Across the open side of a drone's cargo bay swings a flat bar that keeps the carton in. I need the moving half of its hinge.

Use the upright pivot axis as datum, at the bar's mid-height, with the bar shut: x along the bar, y into the bay.

- Pivot: an M3 bolt through a fork with 25 mm between its cheeks.
- The fork's base has its face at y = 6.5 and ends at x = 8. The panel behind it is at y = 14.5.
- Bar: 4 mm thick, 45 high, starts at x = 6, inner face at y = -2.5, with 3.2 mm holes at x = 22, 7 mm above and below the middle.

It turns by hand through 117 degrees, away from the bay. In a jolt the carton pushes the bar outward, and 50 N arrives at the pivot. It lives outdoors under a cover. Quantity: 20 yearly.

A block with a bore and a flat face would do, but it must pass the fork's base when shut. I print it in PA12 and drill the bore to 3.1 mm, a close running fit on the M3 bolt. The barrel has a radius of 4.4 mm, which leaves 2.85 mm of wall.

The width is 24.4 mm, so there is 0.3 mm at each cheek.

The flat side at y = -2.5 takes the bar. The other side slopes from y = 2.5 at the axis to 7.5 at x = 16. At the base's end, x = 8, it has reached only 5, and so clears the base by 1.5 mm. Past x = 16 the block is 10 mm thick, and a 13 mm tapping screw goes 9 mm in behind the bar. Its point takes about 2.3 mm of that, which leaves 6.7 mm of full thread.

An outward push pries the block about its end at x = 30: 50 × 30 / 8 = 188 N, or 94 N a screw. Over 6.7 mm of 2.9 mm thread that is about 1.5 MPa of shear in the nylon, which is little for PA12.

The model, in FreeCAD:

```python
"""Bar knuckle."""

import FreeCAD as App
import Part
from FreeCAD import Vector

TAPPING_PILOT = 2.3
PIVOT_BORE = 3.1
BAR_KNUCKLE = 5
BAR_FORK = 25
BAR_LEAF = 2.5
BAR_SCREWS = [(22, -7), (22, 7)]
FAR = Vector(0, 1, 0)


def rod(start, way, d, length):
    return Part.makeCylinder(d / 2, length, start, way)


half = BAR_FORK / 2 - 0.3
base = Vector(0, 0, -half)
up = Vector(0, 0, 1)

barrel = rod(base, up, 2 * (BAR_KNUCKLE - 0.6), 2 * half)
outline = [(0, -BAR_LEAF), (30, -BAR_LEAF), (30, 7.5), (16, 7.5), (0, BAR_LEAF), (0, -BAR_LEAF)]
leaf = Part.Face(Part.makePolygon([Vector(x, y, -half) for x, y in outline])).extrude(up * (2 * half))

knuckle = barrel.fuse(leaf).removeSplitter()
knuckle = knuckle.cut(rod(base, up, PIVOT_BORE, 2 * half))
for x, z in BAR_SCREWS:
    knuckle = knuckle.cut(rod(Vector(x, -BAR_LEAF, z), FAR, TAPPING_PILOT, 12))

result = knuckle
Part.show(result)
```
